A fingertip turns a desk automaton by this part, which must spin freely on the crank. Everything is measured from the crank's front face. A pin 6 mm thick stands 11.4 mm out from it. On the same axis runs a 3 mm screw whose head, 5.5 mm wide and 3 mm high, has its underside fixed at 15.4 mm; it must keep the part on without clamping it. The axis passes 14 mm above the table at its lowest, and a washer of 12 mm lies 24 mm away. A careless sideways push is 10 N and shouldn't reach the screw. The head should not stand out to scratch a finger. It is used indoors in short spells, and 100 are needed each year.

The pin should carry the finger's push, so the bore runs 11.4 mm deep over it with 0.3 mm of play on the diameter. Beyond it the hole is 3.6 mm, clear of the screw, and ends in a recess of 6.5 x 3.8 mm for the head. With a length of 18.6 mm the recess floor lies 0.3 mm short of the head when the neck is 0.3 mm off the crank. The knob can then turn but not come off. A length of 18 mm with a recess of 3.2 mm would put the recess floor in the same place, but with the knob pushed fully in the head, which ends 18.4 mm from the crank, would stand out 0.4 mm. At 18.6 mm the head lies at least 0.2 mm below the knob's end.

It is 11 mm across, which leaves 8.5 mm above the table. The neck narrows to 8 mm; round the bore only 0.85 mm of wall remains there, the thinnest place.

PLA is printed neck down with a brim, recess upward. The end of the wide bore closes with a 45° cone, so no support has to be dug out of a running surface.

The part in FreeCAD (millimetres):

```python
"""Knob. The neck's end is at z = 0, which runs 0.3 mm off the crank's front face; z points away from the crank."""

import FreeCAD as App
import Part
from FreeCAD import Vector

RUN_PLAY = 0.3  # on the diameter
CBORE_D = 6.5
CBORE_DEPTH = 3.8  # sinks the screw's head even when the knob is pushed in
KNOB_L, KNOB_D, KNOB_NECK_D, KNOB_NECK_L, KNOB_END_D = 18.6, 11, 8, 2, 9
KNOB_FLARE, KNOB_TAPER = 2, 3
KNOB_HOLE = 3.6  # clear of the screw, which only keeps the knob on its pin
PIN_D = 6
PIN_L = 11.4

bore_r = (PIN_D + RUN_PLAY) / 2
body_z = KNOB_NECK_L + KNOB_FLARE
taper_z = KNOB_L - KNOB_TAPER

neck = Part.makeCylinder(KNOB_NECK_D / 2, KNOB_NECK_L)
flare = Part.makeCone(KNOB_NECK_D / 2, KNOB_D / 2, KNOB_FLARE, Vector(0, 0, KNOB_NECK_L))
body = Part.makeCylinder(KNOB_D / 2, taper_z - body_z, Vector(0, 0, body_z))
taper = Part.makeCone(KNOB_D / 2, KNOB_END_D / 2, KNOB_TAPER, Vector(0, 0, taper_z))
knob = neck.multiFuse([flare, body, taper]).removeSplitter()

knob = knob.cut(Part.makeCylinder(KNOB_HOLE / 2, KNOB_L))
knob = knob.cut(Part.makeCylinder(CBORE_D / 2, CBORE_DEPTH, Vector(0, 0, KNOB_L - CBORE_DEPTH)))
# Bore for the crank's pin, with a roof that prints without support
knob = knob.cut(Part.makeCylinder(bore_r, PIN_L))
knob = knob.cut(Part.makeCone(bore_r, KNOB_HOLE / 2, bore_r - KNOB_HOLE / 2, Vector(0, 0, PIN_L)))

result = knob.removeSplitter()
Part.show(result)
```
